A robot arm needs the link between its shoulder and elbow joints, whose axes are parallel and 420 mm apart. 500 a year.

Measured from either axis toward the other, each joint ends in the same collar:
- bore 100 mm, from its floor at 66.5 to its mouth at 83.5;
- sixteen evenly spaced radial holes for countersunk M4 × 12 screws at 75, through a 6 mm wall;
- a 3 mm pin at 70 that points inward to a radius of 47.8 mm, midway between two of the holes. Both pins are on the same side.

A band 116 mm across covers each collar as far as 84, and the link should run on flush from there. A forearm 81 mm thick swings past, its centre line 140 mm to one side. Wires go through with their plugs, 11 mm across. Peak load is 204 N m in bending or in twist, and the couplings must keep out splashes.

Stiffness and two accurate ends matter here; strength hardly does. I make it a waisted tube, 252 mm long between the bands, 116 mm across at the ends and 102 in the middle, with a 4 mm wall. At the waist 204 N m gives 204,000/29,000 = 7 MPa.

The inside is wider than its 88 mm mouths, so it is sand cast in A356 round a core. That leaves 6 mm of spigot wall, and a 12 mm screw through the 6 mm collar ends flush inside.

Each spigot is 99.98 mm, so the screws spend little force in drawing the collar down. An O-ring groove lies at its root, where the ring passes none of the collar's screw holes on its way in. The pin's notch is blind.

Both mouths get a 60° seat for a pipe centre, so the lathe can support the far end while a spigot is turned. The seat's cone runs on into the cored bore and cleans up even if the core has shifted.

The part in build123d (millimetres):

```python
"""Upper arm, along z, with the joints' axes at z = -84 and z = 336. The pins are on the +x side.
At each end, coupling_z and flange_z count from the plane 84 mm from the axis, and are negative toward it."""

import math
from collections import namedtuple
from build123d import *

UPPER_ARM = 420
SNUG = 0.02  # off the diameter of a coupling's spigot, so that the screws draw the collar down on it with little of their force
GAP = 0.5  # height of the step between a collar's end and the link's skin
GROOVE_DEPTH, GROOVE_WIDTH = 0.8, 1.35  # as shares of an O-ring's cord
TUBE_BOSS, TUBE_LIP = 2.5, 1  # the flange's boss for the cable tube, and the lip that the tube stops on
PIN_SUNK = 0.2
NOTCH, NOTCH_DEPTH, NOTCH_CLEAR = 3.03, 4.5, 0.3  # for the collar's pin, in the spigot's end; it is blind, and its floor lies just under the pin's tip
BOARD = 1.6
RING_THICK, SENSOR, AIR = 1.5, 0.9, 0.4  # encoder rings, the height of their sensors, and the feeler that each ring is set on
READ_GAP = SENSOR + AIR
MOTOR_FLOAT = 0.6
HUB_GAP = 1.5  # from the output hub's end to the drive board, whose shunts lie over it
Screws = namedtuple("Screws", "count d length circle")
Bearing = namedtuple("Bearing", "name bore outside width grams")
Groove = namedtuple("Groove", "mouth floor z0 z1")
WaveSpring = namedtuple("WaveSpring", "strip waves free newtons")  # its force is that at the working height
Plug = namedtuple("Plug", "name length width height mated head")  # the socket's sizes, the height with the plug in, and the plug's own length and width


class Large:
    """Axes 1 to 3. Depths (_z) run from the housing's front face toward its cap."""
    name = "Large"
    radius, front, side, band, wall, cap_wall = 58, 86, 67, 17, 4, 2.5
    # The skin bends round the throat. Each row: throat (x, z), crown (x, z), where it is widest between them, half width, fullness.
    rows = (((58, -86), (-58, -86), 0.5, 58, 2), ((58.1, -76), (-58.9, -50), 0.5, 58.5, 2), ((58.4, -68), (-60, -8), 0.495, 59.3, 2),
            ((59, -64), (-58.6, 27), 0.49, 59.6, 2.05), ((60, -61.6), (-44, 61), 0.5, 59.6, 2.15), ((61.2, -60), (-12, 78), 0.5, 59.4, 2.15),
            ((62.8, -58.9), (24, 73.5), 0.47, 59, 2.05), ((64.8, -58.2), (49, 63), 0.485, 58.4, 2), ((67, -58), (67, 58), 0.5, 58, 2))
    seam_height, seam_slope, seam_lip = 31, 23, 54
    cap_screws = ((-30, 43), (30, 41))
    collar, spigot, spigot_length, rim, skirt = 112, 100, 16, 110, 110.6
    coupling = Screws(16, 4, 12, collar)
    coupling_z, pin = -9, 8
    recess, hub, web_z = 86, 26, -6
    # size 25 hat-type strain wave gear
    gear, rigid_ring, mesh, race, hat = 110, 85, 62, 88, 86
    ring_z, race_z, hat_z = 12, 32, 35
    gear_screws, ring_screws, cam_screws = Screws(12, 4, 35, 102), Screws(16, 4, 16, 77), Screws(4, 3, 10, 25)
    cam_nose, cam_bore, cam_z, front_seal = 40, 32, 1, 50
    ring_seal, hat_seal, spigot_seal, rim_seal, cord = 66, 89, 97, 105, 1.5
    # carrier and motor
    nose, nose_z, shaft_seal, spigot_z, floor_z = 54, 15, 47, 33, 37.5
    pilot, carrier, shoulder_z, shoulder_end, carrier_z = 90, 89, 40, 52, 78
    stator, stator_bore, winding, winding_bore, rotor = 76, 50, 71, 52, 49
    stack_z, stack, overhang, notch = 44, 26, 5, 12
    bearing, bearing_z = Bearing("6806", 30, 42, 7, 24), (28.5, 73.5)
    spring = WaveSpring(0.6, 4, 3.7, 230)
    tube_bearing = Bearing("6703", 17, 23, 4, 4)
    shaft_bore, shaft_shoulder, rotor_seat, flats, shaft_end, shaft_front = 20, 36, 33, 26.5, 26, 6
    seat_z, seat_screws = 85, Screws(3, 3, 12, 82.5)
    brake, brake_length, brake_disc, brake_screws = 68, 16, 54, Screws(3, 3, 16, 61)
    tube_bore, liner_wall, neck = 15, 1.5, 25
    encoder, pole_pairs = (41, 56), 64
    # boards
    pillar, pillar_flats, pillar_circle, pillar_stud, pillars = 3, 5.5, 76, 6, (24, 11, 12)
    board, board_hole, plate, plate_hub, plate_screw, grommet = 86, 16, 1.5, 32, 6, 14
    link_plug, motor_plug = Plug("Micro-Fit 3.0 2x2", 9.7, 7.4, 9.9, 17, (6.9, 8.3)), Plug("Micro-Fit 3.0 2x4", 15.7, 7.4, 9.9, 17, (12.9, 8.3))
    plug_x, motor_y, port_y, plug_circle, axis_angles = 27, -15, (10, 22), 60, (120, 148)
    wire, lead, bundle, riser = 1.8, 2, 4.6, 47.5
    rated, peak, speed, motor_torque, brake_torque, brake_watts = 130, 204, 150, 2, 2, 9.6
    rated_amps, peak_amps = 10, 15
    grams = {"flexspline": 150, "rigid ring": 175, "wave generator": 135, "outer race": 460, "inner race": 390, "stator": 480, "rotor": 185, "brake": 260, "brake disc": 15, "liner": 20}


class Small:
    """Axes 4 to 6."""
    name = "Small"
    radius, front, side, band, wall, cap_wall = 40.5, 63, 47, 9, 3.5, 2
    rows = (((40.5, -63), (-40.5, -63), 0.5, 40.5, 2), ((40.6, -54), (-41.6, -40), 0.5, 41.2, 2), ((40.8, -48.5), (-42.5, -15), 0.49, 42, 2),
            ((41.3, -45.2), (-41.4, 15), 0.49, 42, 2.02), ((42, -43.3), (-31.5, 39), 0.5, 42, 2.13), ((42.9, -42), (-9, 51), 0.5, 41.8, 2.15),
            ((44, -41.2), (16, 49.5), 0.47, 41.4, 2.05), ((45.4, -40.7), (34, 43.5), 0.485, 40.9, 2), ((47, -40.5), (47, 40.5), 0.5, 40.5, 2))
    seam_height, seam_slope, seam_lip = 14, 31, 35
    cap_screws = ((-27, 24.5), (33, 14))
    collar, spigot, spigot_length, rim, skirt = 78, 70, 9, 75, 75.6
    coupling = Screws(12, 3, 10, collar)
    coupling_z, pin = -4.7, 6
    recess, hub, web_z = 58, 37, -2.5
    # size 14 hat-type strain wave gear
    gear, rigid_ring, mesh, race, hat = 70, 50, 36, 54, 53
    ring_z, race_z, hat_z = 8.5, 22, 24.5
    gear_screws, ring_screws, cam_screws = Screws(8, 3, 25, 64), Screws(8, 3, 10, 44), Screws(4, 2, 8, 16)
    cam_nose, cam_bore, cam_z, front_seal = 24, 20.4, 3, 32
    ring_seal, hat_seal, spigot_seal, rim_seal, cord = 37.5, 55.5, 68, 71, 1
    # carrier and motor
    nose, nose_z, shaft_seal, spigot_z, floor_z = 33.5, 10.5, 30, 22.8, 26
    pilot, carrier, shoulder_z, shoulder_end, carrier_z = 59, 58.6, 28.5, 36, 49
    stator, stator_bore, winding, winding_bore, rotor = 50, 31, 46, 33, 30
    stack_z, stack, overhang, notch = 31, 11, 4, 8
    bearing, bearing_z = Bearing("6704", 20, 27, 4, 6), (17, 45.5)
    spring = WaveSpring(0.5, 3, 3.2, 75)
    tube_bearing = Bearing("6700", 10, 15, 4, 2)
    shaft_bore, shaft_shoulder, rotor_seat, flats, shaft_end, shaft_front = 12, 24, 22, 17.5, 17, 6.5
    seat_z, seat_screws = 54, Screws(3, 2, 10, 54.3)
    brake, brake_length, brake_disc, brake_screws = 45, 12, 33, Screws(3, 2, 12, 39)
    tube_bore, liner_wall, neck = 8, 0.5, 18
    encoder, pole_pairs = (20, 34), 32
    # boards
    pillar, pillar_flats, pillar_circle, pillar_stud, pillars = 2.5, 4, 51, 4.5, (20, 11, 6)
    board, board_hole, plate, plate_hub, plate_screw, grommet = 58, 10, 1, 20, 4, 10
    link_plug, motor_plug = Plug("L-Tek 2x2", 8.1, 6, 5.6, 7.5, (5.1, 4)), Plug("L-Tek 2x4", 12.1, 6, 5.6, 7.5, (9.1, 4))
    plug_x, motor_y, port_y, plug_circle, axis_angles = 17, -10.8, (4, 13.5), 40, (110, 145)
    wire, lead, bundle, riser = 1.1, 1.3, 3.2, 32.5
    rated, peak, speed, motor_torque, brake_torque, brake_watts = 14, 34, 180, 0.3, 0.4, 4.8
    rated_amps, peak_amps = 2, 3.6
    grams = {"flexspline": 40, "rigid ring": 40, "wave generator": 35, "outer race": 165, "inner race": 125, "stator": 105, "rotor": 28, "brake": 90, "brake disc": 4, "liner": 2.4}


for j in (Large, Small):  # depths that follow from the others
    j.flange_z = -GAP - j.spigot_length
    j.socket_z = j.flange_z - 1  # floor of the collar's bore
    j.boss_z = j.flange_z - TUBE_BOSS
    j.stack_end = j.stack_z + j.stack
    j.stop_z, j.washer_z = (z + j.bearing.width for z in j.bearing_z)
    j.brake_z = j.seat_z - 1
    j.hub_z = j.brake_z + j.brake_length + 0.5
    j.tube_bearing_z = j.hub_z - j.tube_bearing.width  # under the shaft's thick wall, clear of the hub's set screw
    j.reader_z = j.seat_z + j.pillars[0]
    j.motor_ring_z, j.output_ring_z = j.reader_z - READ_GAP - RING_THICK, j.reader_z + BOARD + READ_GAP  # one on each side of the reader
    j.drive_z = j.reader_z + BOARD + j.pillars[1]
    j.plate_z = j.drive_z + BOARD + j.pillars[2]
    j.motor_hub_z, j.output_hub_end = j.hub_z + MOTOR_FLOAT, j.drive_z - HUB_GAP
    j.shaft_z, j.tube_z = (j.shaft_front, j.motor_ring_z), (j.boss_z + TUBE_LIP, j.output_hub_end - 0.5)
    j.tube = j.tube_bearing.bore
    j.motor_set_z, j.output_set_z = (j.motor_hub_z + j.shaft_z[1]) / 2, j.output_hub_end - 2.8
ARM_TUBE = UPPER_ARM - 2 * (Large.side + Large.band)
ARM_RADII = (Large.radius, 53.4, 51)  # at the end, the quarter and the waist
ARM_WALL, ARM_NECK = 4, 16
ARM_MOUTH, CENTRE_SEAT = Large.recess + 2, 1.5  # the cored bore at each end, and the width of its 60 degree seat for the lathe's pipe centre


def chamfered(corners):
    """Corners (r, z), or (r, z, chamfer), as plain points."""
    points = []
    for before, corner, after in zip([corners[-1], *corners], corners, [*corners[1:], corners[0]]):
        for other in (before, after) if len(corner) > 2 else (None,):
            share = corner[2] / math.dist(corner[:2], other[:2]) if other else 0
            points.append(tuple(c + (o - c) * share for c, o in zip(corner[:2], other or corner)))
    return points


def half_section(corners):
    return Face(Wire.make_polygon([(r, 0, z) for r, z in chamfered(corners)]))


def round_body(corners):
    return Solid.revolve(half_section(corners), 360, Axis.Z)


def rod(d, z0, z1):
    return Solid.make_cylinder(d / 2, z1 - z0, Plane((0, 0, z0)))


def groove_room(groove):
    """It opens a little past its mouth."""
    mouth = groove.mouth + math.copysign(0.5, groove.mouth - groove.floor)
    return round_body([(groove.floor, groove.z0), (mouth, groove.z0), (mouth, groove.z1), (groove.floor, groove.z1)])


def round_ended(r0, r1, width, z0, z1):
    """A slot along x, with its round end about r0."""
    return Solid.make_box(abs(r1 - r0), width, z1 - z0, Plane((min(r0, r1), -width / 2, z0))).fuse(Pos(r0, 0) * rod(width, z0, z1))


def spaced(count, start=0.5):
    return [360 * (k + start) / count for k in range(count)]


def radial(radius, angles, z):
    """Places on a round face, with z pointing outward."""
    return [Rot(0, 0, a) * Pos(radius, 0, z) * Rot(0, 90, 0) for a in angles]


def coupling_places(j, radius):
    return radial(radius, spaced(j.coupling.count), j.coupling_z)


def spigot_groove(j):
    """At the spigot's root, so that its O-ring passes no hole on the way in."""
    return Groove((j.spigot - SNUG) / 2, j.spigot / 2 - GROOVE_DEPTH * j.cord, -GAP - GROOVE_WIDTH * j.cord, -GAP)


def pin_tip(j):
    return j.collar / 2 - PIN_SUNK - j.pin


def end_notch(j):
    """For the index pin; milled from the spigot's end."""
    return round_ended(pin_tip(j), j.spigot / 2 + 1, NOTCH, j.flange_z - 1, j.flange_z + NOTCH_DEPTH)


def side_notch(j):
    """The same, milled from the side."""
    return Pos(0, 0, j.flange_z) * Rot(0, 90, 0) * round_ended(NOTCH / 2 - NOTCH_DEPTH, 1, NOTCH, pin_tip(j) - NOTCH_CLEAR, j.spigot / 2 + 1)


def spigot_cuts(j, notch=end_notch):
    """The O-ring's groove, the notch for the index pin, and tapped holes through the spigot's wall."""
    thread = rod(j.coupling.d, (j.recess - j.spigot) / 2 - 2.5, 1)
    return [groove_room(spigot_groove(j)), notch(j), *(place * thread for place in coupling_places(j, j.spigot / 2))]


def link_spigot(j):
    """The spigot at a link's end, with a step that carries the edge of the band."""
    r = (j.spigot - SNUG) / 2
    return round_body([(0, j.flange_z), (r, j.flange_z, 0.8), (r, -GAP), (j.collar / 2, -GAP), (j.collar / 2, 0), (0, 0)])


ARM_ENDS = (Pos(0, 0, 0), Pos(0, 0, ARM_TUBE) * Rot(180, 0, 0))


def waisted(wall=0, margin=0):
    """The upper arm's outline, or that of its room, which stops short of the ends."""
    end, quarter, waist = ARM_RADII
    end -= (end - quarter) * margin / (ARM_TUBE / 4)
    points = [(r - wall, 0, z) for r, z in ((end, margin), (quarter, ARM_TUBE / 4), (waist, ARM_TUBE / 2), (quarter, ARM_TUBE * 3 / 4), (end, ARM_TUBE - margin))]
    return Edge.make_spline(points)


def arm_section(curve, corners):
    """Closes the curve to the axis through corners (r, z), and through their mirror images at the far end."""
    points = [curve @ 0, *((r, 0, z) for r, z in corners), *((r, 0, ARM_TUBE - z) for r, z in corners[::-1]), curve @ 1]
    return Face(Wire([curve, *(Edge.make_line(a, b) for a, b in zip(points, points[1:]))]))


def arm_room_section(beyond=5):
    mouth, end = ARM_MOUTH / 2, Large.flange_z - beyond
    return arm_section(waisted(ARM_WALL, ARM_NECK), [(mouth, 1), (mouth, end), (0, end)])


def centre_seat():
    """Its two corners, from the spigot's end inward. The cone runs on into the cored bore, so that it cleans up on a shifted core."""
    return (ARM_MOUTH / 2 + CENTRE_SEAT, Large.flange_z), (ARM_MOUTH / 2 - CENTRE_SEAT, Large.flange_z + 2 * CENTRE_SEAT / math.tan(math.radians(30)))


with BuildPart() as arm:
    revolve(arm_section(waisted(), [(0, 0)]), Axis.Z)
    with Locations(*ARM_ENDS):
        add(link_spigot(Large))
    revolve(arm_room_section(), Axis.Z, mode=Mode.SUBTRACT)
    wide, narrow = centre_seat()
    with Locations(*ARM_ENDS):
        add(round_body([(0, wide[1]), wide, narrow, (0, narrow[1])]), mode=Mode.SUBTRACT)
    add([end * cut for end in ARM_ENDS for cut in spigot_cuts(Large, side_notch)], mode=Mode.SUBTRACT)

result = arm.part
```
